- Function: the swinging prop at the back of a tabletop easel, folded flat for storage and clamped at any angle in use.
- Datum: the pivot axis, an M4 bolt running left to right.
- Two flat, parallel faces of the front legs squeeze this leg, 10 mm apart. They are 9 mm front to back and reach from 11.5 mm above the axis to 18 mm below it.
- The ledge's back face is 4.5 mm in front of the axis, from 163 to 171 mm below it. The folded leg must stop flat against it.
- The front feet are 212 mm below the axis. Folded, this leg may not reach past them.
- Opened by 35 degrees, it must make the frame lean back 15 to 30 degrees.
- Loads: a 3 N push at the foot, folding or spreading; 2 N of picture weight; up to 220 N of squeeze.
- Used indoors; matt dark brown; as light and cheap as possible.
- Quantity: 50,000 a year.

A straight stick with square ends and one cross hole is enough. It is pine, crosscut, drilled in a jig, tumbled and stained; the stain soaks in and leaves the clamped sides able to grip.

The section follows the neighbours: 10 mm fills the gap between the front legs, and 9 mm puts the front face 4.5 mm from the axis, flat on the ledge when folded.

The length is 214 mm, with the foot 201 mm below the bolt. That keeps it 11 mm inside the front feet when folded and leans the frame about 23 degrees when opened by 35.

The 4.3 mm hole lets the M4 bolt turn freely. It sits 13 mm from the top, three hole diameters, to keep the end from splitting. The weakest section is here: a 3 N push gives 3 x 201 = 600 N mm, and the wood on both sides of the hole has a section modulus of 120 mm³, so the stress is 5 MPa, low for pine.

The model, in FreeCAD:

```python
"""Rear leg. Top end at the origin."""

import FreeCAD as App
import Part
from FreeCAD import Vector

LEG_W = 10
LEG_T = 9
EDGE_R = 0.5
PIVOT_D = 4.3  # close clearance for M4
REAR_L = 214
PIVOT_FROM_TOP = 13


def stick(length, width, height):
    """Planed stock with eased edges, along x from the origin."""
    stock = Part.makeBox(length, width, height, Vector(0, -width / 2, -height / 2))
    long_edges = [e for e in stock.Edges if abs(e.tangentAt(e.FirstParameter).x) > 0.99]
    return stock.makeFillet(EDGE_R, long_edges)


leg = stick(REAR_L, LEG_W, LEG_T)

# Pivot hole, from the middle of the leg out through each side
for side in (1, -1):
    pivot = Part.makeCylinder(
        PIVOT_D / 2, LEG_W, Vector(PIVOT_FROM_TOP, 0, 0), Vector(0, side, 0)
    )
    leg = leg.cut(pivot)

result = leg
Part.show(result)
```
